A cylinder's aluminium piston must never touch its anodised barrel. This ring sits between them.
- Barrel bore 50 mm; piston 49.4 mm across.
- Groove in the piston: 9 mm wide, 47 mm across at its root. In the middle of the root lie two half-ring magnets, 46.8 mm across, which the ring covers.
- It has to get over the piston's 49.4 mm rim into the groove, by hand.
- It slides at up to 1 m/s on a little grease, and must creep at 10 mm/s without sticking.
- The load's own guide takes side forces; what remains is the weight of piston and rod.
- A separate seal holds the air. 0 to 60 °C; 3,000 a year.

Low friction at creep speed and a light load point to acetal. It slides well on anodised aluminium and is springy enough to open over the rim. The ring is injection moulded with a 2 mm split, which lets it open for fitting and gives it room to grow when warm.

It is 8.8 mm wide for the 9 mm groove. Its bore is 47 mm and its outside 49.75 mm, so the piston can shift 0.125 mm before the band touches. That still leaves 0.175 mm between metal and metal.

The mould parts at the ring's middle plane, with 0.5° of draft each way. The outside is therefore highest in the middle and falls by only 0.04 mm to each edge, so no sharp edge scrapes the grease off the barrel.

The model, in build123d:

```python
"""Guide band. A split ring, parted at its middle plane x = 0."""

import math
from build123d import *

BORE = 50
BAND_GROOVE_D = 47
BAND_W, BAND_D, BAND_DRAFT, BAND_GAP = 8.8, BORE - 0.25, 0.5, 2


def half_section(points, plane=Plane.XY):
    """A closed sketch through the points, to be revolved."""
    with BuildSketch(plane) as section:
        with BuildLine():
            Polyline(*points, close=True)
        make_face()
    return section.sketch


with BuildPart() as band:
    half, lean = BAND_W / 2, BAND_W / 2 * math.tan(math.radians(BAND_DRAFT))
    inside, outside = BAND_GROOVE_D / 2, BAND_D / 2
    revolve(half_section([(0, inside), (half, inside + lean), (half, outside - lean), (0, outside), (-half, outside - lean), (-half, inside + lean)]), Axis.X)
    with BuildSketch():
        gap = BAND_GAP / 2
        Polygon((0, -gap), (half, -gap - 2 * lean), (half, gap + 2 * lean), (0, gap), (-half, gap + 2 * lean), (-half, -gap - 2 * lean), align=None)
    extrude(amount=BORE, mode=Mode.SUBTRACT)

result = band.part
```
